Four of these guide the moving crosshead of a clay extruder and also hold its two end plates together. The plates' facing surfaces are 410 mm apart. Each has a 20 mm seat, 3 mm deep, for every rod, with an M12 screw or tie rod coming through that enters the rod by 23 mm.

The crosshead slides on bronze bushes of 20 mm bore, 25 long. The press force of 16 kN is shared by the four, as tension. The drive screw's 14 N m also tries to turn the crosshead; the rods stand 84.6 mm from its axis. Wet clay and dust get everywhere. That makes 6,000 pieces a year.

Seats and bushes set the diameter; 19.94 mm gives 0.06 of running play. The length is 410 + 2 x 3 = 416 mm, so the rod's ends, and not its threads, set the distance between the plates.

Each rod takes 4 kN. Round the M12 thread about 199 mm² remains, which makes 20 MPa. Sideways it sees 14 N m / (4 x 84.6 mm) = 41 N, which bends it by about 0.01 mm at mid-span with both ends held. Strength is no concern, so I choose stainless 304 for the wet clay.

At 6,000 a year the shape stays as plain as possible: bright bar, faced and tapped at both ends, then ground centreless over its whole length. There are no shoulders to stop the grinding. The threads are 27 mm deep, 4 more than the screws need, so these never bottom before the plates are tight.

The model, in build123d:

```python
"""Guide rod."""

import math
from dataclasses import dataclass
from build123d import *

def on_z(z, x=0, y=0, way=1):
    return Plane((x, y, z), x_dir=(1, 0, 0), z_dir=(0, 0, way))


DRILL_POINT = 140


@dataclass(frozen=True, eq=False)
class Holes:
    """Like holes that go into a face. kind: "clear", "flat", "tapped" or "reamed"; fine: the pitch of a fine thread."""
    face: Plane
    spots: tuple
    d: float
    depth: float
    kind: str = "clear"
    through: bool = True
    fine: float = 0
    point: float = DRILL_POINT

    @property
    def pitch(self):
        return self.fine or PITCH[self.d]

    @property
    def core(self):
        """The drill before the tap or the reamer."""
        if self.kind == "reamed":
            return round(self.d, 1) - (0.2 if self.d < 13 else 0.5)
        return self.d - self.fine if self.fine else TAP_DRILL[self.d]

    def seats(self, lift=0):
        return [self.face.location * Pos(x, y, lift) for x, y in self.spots]


def tapped(face, spots, d, depth, through=False, fine=0):
    return Holes(face, spots, d, depth, "tapped", through, fine)


CENTRE = ((0, 0),)
PITCH = {3: 0.5, 4: 0.7, 5: 0.8, 6: 1, 8: 1.25, 10: 1.5, 12: 1.75, 16: 2, 20: 2.5, 24: 3}  # ISO 261 coarse
TAP_DRILL = {3: 2.5, 4: 3.3, 5: 4.2, 6: 5, 8: 6.8, 10: 8.5, 12: 10.2, 16: 14, 20: 17.5, 24: 21}
RUNNING = 0.06  # play of a pin in its bush
BARREL_PLATE_Z = (150, 190)
MOTOR_PLATE_Z = (600, 630)
GUIDE_D = 20
GUIDE_SPAN, GUIDE_SEAT = MOTOR_PLATE_Z[0] - BARREL_PLATE_Z[1], 3  # each end of a rod stands in a bored seat
GUIDE_LENGTH = GUIDE_SPAN + 2 * GUIDE_SEAT
GUIDE_THREADS = (tapped(on_z(GUIDE_LENGTH), CENTRE, 12, 27), tapped(on_z(0, way=-1), CENTRE, 12, 27))


def turned(*profile, at=Plane.XY, rounds=None):
    """A body of revolution about the z of at, from its (radius, z) corners; rounds: {corner number: radius}."""
    with BuildPart() as part:
        with BuildSketch(Plane.XZ) as sketch:
            Polygon(*profile, align=None)
            for k, radius in (rounds or {}).items():
                fillet(sketch.vertices().sort_by_distance((*profile[k], 0))[0], radius)
        revolve(axis=Axis.Z)
    return part.part if at == Plane.XY else at * part.part


def drill(*sets):
    """Cuts sets of holes. A blind one ends in the drill's point, and a blind thread's drill goes three pitches further."""
    tools = []
    for holes in sets:
        r, depth = holes.d / 2, holes.depth
        profile = [(0, 0), (r, 0), (r, -depth)]
        if holes.kind in ("tapped", "reamed") and not holes.through:
            r = holes.core / 2
            profile.append((r, -depth))
            if holes.kind == "tapped":
                depth += 3 * holes.pitch
                profile.append((r, -depth))
        point = 0 if holes.through else r / math.tan(math.radians(holes.point / 2))
        tool = turned(*profile, (0, -depth - point))
        tools += [seat * tool for seat in holes.seats()]
    add(tools, mode=Mode.SUBTRACT)


def make_tube(d, hole, length, *holes):
    with BuildPart() as part:
        with BuildSketch():
            Circle(d / 2)
            if hole:
                Circle(hole / 2, mode=Mode.SUBTRACT)
        extrude(amount=length)
        if holes:
            drill(*holes)
    return part.part


result = make_tube(GUIDE_D - RUNNING, 0, GUIDE_LENGTH, *GUIDE_THREADS)
```
